Design one half of a two-blade drone propeller, clockwise seen from above: a blade and half the hub. Two like halves are bonded on the plane through the axis, round a common carbon spar 5 mm thick and 652 mm long, 6 mm below the motor's face.

The face has a 14 mm pilot 2 mm high, four M3 threads on a 23 mm circle at 45° to the blades, and a 2 mm pin standing 5 mm out at 12 mm radius, on a blade's leading side, 15° toward that blade from the line square to it. The screws clamp on metal sleeves, 6 × 10 mm, through an aluminium plate bonded under the hub's core: 30 mm across, 1.5 mm thick, with an 8 mm hole in the middle. The motor's 80 mm bell reaches 19 mm above the face; rain must not collect round it.

Hover: 16 N at 1,400 rpm, quietly. Maximum: 39 N at 2,190 rpm. Neighbouring axes are 712 mm apart. Each tip takes a 5 mm round balance weight. 400 halves a year.

Quiet lift at 1,400 rpm needs a large, broad blade. The propeller is 671 mm across, 41 mm short of its neighbour's circle. The chord is 127 mm at 120 mm radius and 60 mm at the tip, and the pitch falls from 19° to 10° between them.

Such a blade must be hollow to be light, so it is printed in PA12 powder, which needs no supports inside. Two 4 mm holes near the tip let the powder out. The skin is 0.9 mm and thickens toward the root. The spar could carry the bending alone: 19.5 N × 235 mm / 12.3 mm³ = 370 MPa.

The hub is a cup round the bell, with half of an 11 mm duct at each side of the joint face; closed by the other half, they drain it into the open screw well. The spar's 5.3 mm bore ends at a shoulder near the tip, and a small hole there lets adhesive in. Two dowel holes line the halves up. The off-centre pin hole refuses a motor of the other hand.

CAD program (build123d, mm):

```python
"""Propeller half CW. The origin lies on the motor's axis, 26.5 mm above the motor's face; z points up, and the blade runs toward -y.
The half is drawn for anticlockwise, and mirrored at the end."""

import functools
import math
from build123d import *

CUT, KEEP = Mode.SUBTRACT, Mode.INTERSECT
Y = Vector(0, 1, 0)
Z = Vector(0, 0, 1)
SIDES = (1, -1)
FAR = 600  # past the end of any piece
SLEEVE = (3.2, 6, 10)
FRAME_H = 121
PLAY = 0.2  # a side, round printed pieces
GLUE = 0.15  # a side, round what is bonded into a print
BELL_FACE = -26.5
PROP_PCD, PILOT_D, PILOT_L = 23, 14, 2
HAND_PIN, HAND_HOLE, HAND_R, HAND_TURN = (2, 8), (2.05, 3), 12, 15  # lets only a propeller of the motor's hand on
LEAD_IN, EDGE = 0.3, 0.5  # chamfers
PROP_SEAT = BELL_FACE - SLEEVE[2]
PROP_D, SKIN = 671, 0.9
HUB = [(49, -8.5), (46.5, -28.5), (39, -48.5), (30, -68.5), (19, -86), (0, -96)]  # radius, z
HUB_WALL, BLEND, BLEND_REACH = 1, 9, 30
WELL_D = 31
HUB_WEB = 1.2
DRAIN_D, DRAIN_R, DRAIN_LEAN = 11, 27, 30  # from the cup's floor into the well
SPAR_D, SPAR_Z, SPAR_L = 5, -32.5, 652
TRIM_POCKET = 8
GLUE_FEED = 2.5
WITNESS_D, WITNESS_R = 2, 2.5  # vents the spar's glue gap under the hub
POWDER_HOLE, POWDER_HOLES = 4, (0.25, 0.6)  # under each blade cell's end, as shares of the chord
CAMBER, TRAILING_EDGE = 0.03, 0.9
BLADE = [(6, 84, 59, 35, -11, 17), (18, 103, 52, 40, -11, 19), (32, 109, 44.5, 44, -9, 19), (50, 115, 36, 48, -5, 18), (85, 126, 25.5, 54, 0, 16.5),
         (120, 127, 19, 57, 0, 15), (160, 118, 14, 54, 0, 14), (200, 100, 12, 46, 0, 12), (240, 81, 11.5, 37, 0, 9.7), (280, 65, 11.5, 29, 0, 8),
         (310, 61, 11, 27, 0, 7.6), (PROP_D / 2, 60, 10, 26.5, 0, 7.5)]
TIP_T, ROOT_SKIN, ROOT_REACH, DOWEL_AT, DOWEL = 10, 1.4, 80, (39, -30), (3, 16)


def block(xs, ys, zs, mode=Mode.ADD):
    """A box between two values on each axis."""
    with Locations((sum(xs) / 2, sum(ys) / 2, sum(zs) / 2)):
        return Box(abs(xs[1] - xs[0]), abs(ys[1] - ys[0]), abs(zs[1] - zs[0]), mode=mode)


def round_bar(starts, way, d, length, mode=Mode.ADD):
    """Round bosses or holes, from each start along a direction."""
    with Locations(*[Plane(start, z_dir=way).location for start in starts]):
        return Cylinder(d / 2, length, align=(Align.CENTER, Align.CENTER, Align.MIN), mode=mode)


def bore(starts, way, d, length):
    return round_bar(starts, way, d, length, CUT)


def cone(starts, way, d0, d1, length, mode=Mode.ADD):
    """Tapers and countersinks, from each start along a direction."""
    with Locations(*[Plane(start, z_dir=way).location for start in starts]):
        return Cone(d0 / 2, d1 / 2, length, align=(Align.CENTER, Align.CENTER, Align.MIN), mode=mode)


def circle_of(pcd, z, count=4, start=45):
    turns = [math.radians(start + 360 * k / count) for k in range(count)]
    return [Vector(pcd / 2 * math.cos(t), pcd / 2 * math.sin(t), z) for t in turns]


def hand_pin(hand):
    """Where the pin stands on the bell's face, in a motor of that hand."""
    return Vector(HAND_R, 0, BELL_FACE).rotate(Axis.Z, -hand * HAND_TURN)


def blade_row(r):
    """The blade's sizes at any radius, on a smooth curve through the rows."""
    k = max(i for i in range(len(BLADE) - 1) if BLADE[i][0] <= r)
    a, b = BLADE[k], BLADE[k + 1]
    slopes = [[(q - p) / (after[0] - before[0]) for p, q in zip(before, after)] for before, after in ((BLADE[max(k - 1, 0)], b), (a, BLADE[min(k + 2, len(BLADE) - 1)]))]
    h = b[0] - a[0]
    t = (r - a[0]) / h
    return [(1 + 2 * t) * (1 - t) ** 2 * p + t * (1 - t) ** 2 * h * m + t * t * (3 - 2 * t) * q + t * t * (t - 1) * h * n for p, q, m, n in zip(a, b, *slopes)]


def on_blade(r, back, above=0.0):
    """A point of the section at r: so far behind the leading edge, and above the camber line."""
    _, chord, pitch, lead, lift, _ = blade_row(r)
    f = back / chord
    a, w, t = lead - back, lift + above + CAMBER * chord * (4 * f * (1 - f) - 1), math.radians(pitch)
    return Vector(a * math.cos(t) - w * math.sin(t), -r, SPAR_Z + a * math.sin(t) + w * math.cos(t))


def blend(point):
    """How much the blade swells at a point, to run into the hub; nothing at the cup's rim."""
    (r0, z0), (r1, z1) = next(pair for pair in zip(HUB, HUB[1:]) if point.Z >= pair[1][1] or pair[1] == HUB[-1])
    gap = math.hypot(point.X, point.Y) - r0 - (r1 - r0) * (point.Z - z0) / (z1 - z0)
    near = min(max(1 - gap / BLEND_REACH, 0), 1.3)
    return BLEND * near ** 2 * min(max((HUB[0][1] - 2 - point.Z) / (2.5 * BLEND), 0), 1)


def aerofoil(r, wall):
    """A NACA four-digit section with a blunt trailing edge; with a wall, the room inside it."""
    _, chord, _, _, _, thick = blade_row(r)
    wall *= 1 + (ROOT_SKIN / SKIN - 1) * max(1 - r / ROOT_REACH, 0)

    def half(back):
        f = back / chord
        return 5 * thick * (0.2969 * math.sqrt(f) - 0.126 * f - 0.3516 * f ** 2 + 0.2843 * f ** 3 - 0.1036 * f ** 4) + f * TRAILING_EDGE / 2

    def surface(back, side):
        lean = math.atan2(half(back) - half(0.98 * back), 0.02 * back)
        swell = blend(on_blade(r, back, side * half(back))) * math.sqrt(max(math.sin(math.pi * back / chord), 0))
        return on_blade(r, back + wall * math.sin(lean), side * (half(back) + swell * (0.92 if wall else 1) - wall * math.cos(lean)))

    nose, end = 1.5 * wall, chord * (1 - 1.7 * wall / thick)
    backs = [nose + (end - nose) * (1 - math.cos(math.pi * 0.075 * k)) / (1 - math.cos(math.pi * 0.75)) for k in range(1, 11)]
    points = [surface(b, 1) for b in backs[::-1]] + [on_blade(r, nose)] + [surface(b, -1) for b in backs]
    return Wire([Edge.make_spline(points, parameters=list(range(len(points)))), Edge.make_line(points[-1], points[0])])


def blade_body(r0, r1, wall=0.0, count=24):
    """Lofted through sections that stand closer toward the root."""
    return Solid.make_loft([aerofoil(r0 + (r1 - r0) * (0.35 * k / count + 0.65 * (k / count) ** 2), wall) for k in range(count + 1)])


def hub_cone(wall):
    """The hub's bowl; with a wall, the room inside it."""
    rows = [(max(r - wall * (1 + 0.05 * k), 0), z + wall * (k / (len(HUB) - 1)) ** 2) for k, (r, z) in enumerate(HUB)]
    with BuildPart() as cone:
        with BuildSketch(Plane.XZ.rotated((0, 0, 90))):
            with BuildLine():
                Spline(*rows, tangents=((0, -1), (-1, 0)))
                Polyline(rows[-1], (0, rows[0][1]), rows[0])
            make_face()
        revolve(axis=Axis.Z)
    return cone.part


@functools.cache
def make_propeller_half():
    """A hollow blade with a web and a sleeve for the spar, on half the cup that goes round the bell. The web runs on to the core and the well's wall,
    and carries the blade's moment into them. Two ducts drain the cup into the well, and in flight draw air from it up through the motor.
    Longer than the printer's room in one piece, so split at the hub"""
    floor, sleeve, tip = BELL_FACE - HUB_WALL, SPAR_D + 2 * GLUE + 2 * SKIN, PROP_D / 2
    dowels = [(s * DOWEL_AT[0], 0, DOWEL_AT[1]) for s in SIDES]
    lean, end = math.radians(DRAIN_LEAN), tip - TIP_T - POWDER_HOLE / 2 - EDGE
    drains = [(Vector(s * DRAIN_R, 0, BELL_FACE), Vector(-s * math.sin(lean), 0, -math.cos(lean))) for s in SIDES]

    def ducts(d):
        with BuildPart() as pair:
            for mouth, down in drains:
                round_bar([mouth - down * d], down, d, d + (DRAIN_R - WELL_D / 4) / math.sin(lean))
            block((-FAR, FAR), (-FAR, FAR), (-FAR, BELL_FACE), KEEP)
        return pair.part

    walls, drain = ducts(DRAIN_D + 2 * SKIN), ducts(DRAIN_D)
    with BuildPart() as blade_room:
        add(blade_body(BLADE[1][0], tip - TIP_T, SKIN))
        round_bar([(0, 0, floor)], Z, 2 * (HUB[0][0] + HUB_WALL), -floor, CUT)
        block((-SKIN / 2, SKIN / 2), (-PROP_D, 0), (-FAR, 0), CUT)
    with BuildPart() as room:
        add(hub_cone(HUB_WALL))
        block((-FAR, FAR), (-FAR, FAR), (floor, BELL_FACE), CUT)
        add(blade_room.part)
        block((-HUB_WEB / 2, HUB_WEB / 2), (-HUB[0][0], 0), (-FAR, floor), CUT)
        round_bar([(0, 0, floor)], -Z, WELL_D + 2 * SKIN, FRAME_H, CUT)
        add(walls, mode=CUT)
        round_bar([(0, 1, SPAR_Z)], -Y, sleeve, PROP_D, CUT)
        round_bar(dowels, -Y, DOWEL[0] + 3, DOWEL[1] / 2 + 2, CUT)
    with BuildPart() as half:
        add(hub_cone(0))
        add(blade_body(BLADE[0][0], tip))
        add(room.part, mode=CUT)
        block((-FAR, FAR), (0, FAR), (-FAR, FAR), CUT)
        bore([(0, 0, PROP_SEAT)], -Z, WELL_D, FRAME_H)
        add(drain, mode=CUT)
        # the solid spar ends at a shoulder, which centres it; once the hub's joint has set, thin epoxy is fed in at the tip until it shows at the witness hole
        bore([(0, 0, SPAR_Z)], -Y, SPAR_D + 2 * GLUE, SPAR_L / 2 + PLAY)
        cone([(0, 0, SPAR_Z)], -Y, SPAR_D + 2 * GLUE + 2 * LEAD_IN, SPAR_D + 2 * GLUE, LEAD_IN, CUT)
        bore([(0, -tip, SPAR_Z)], Y, GLUE_FEED, TIP_T)
        bore([(0, -WITNESS_R, SPAR_Z)], -Z, WITNESS_D, SPAR_Z - PROP_SEAT)
        bore([(0, -tip, SPAR_Z)], Y, SPAR_D + 2 * GLUE, TRIM_POCKET)
        bore([on_blade(end, share * blade_row(end)[1]) for share in POWDER_HOLES], -Z, POWDER_HOLE, TIP_T)
        bore(dowels, -Y, DOWEL[0] + 2 * GLUE, DOWEL[1] / 2 + 0.5)
        bore([(0, 0, BELL_FACE)], -Z, PILOT_D + 2 * GLUE, PILOT_L + PLAY)
        bore([hand_pin(1)], -Z, HAND_PIN[0] + 2 * PLAY, HAND_PIN[1] - HAND_HOLE[1] + EDGE)
        bore(circle_of(PROP_PCD, BELL_FACE), -Z, SLEEVE[1] + 2 * GLUE, SLEEVE[2])
    return half.part


with BuildPart() as half:
    add(make_propeller_half())
    mirror(about=Plane.YZ, mode=Mode.REPLACE)

result = half.part
```
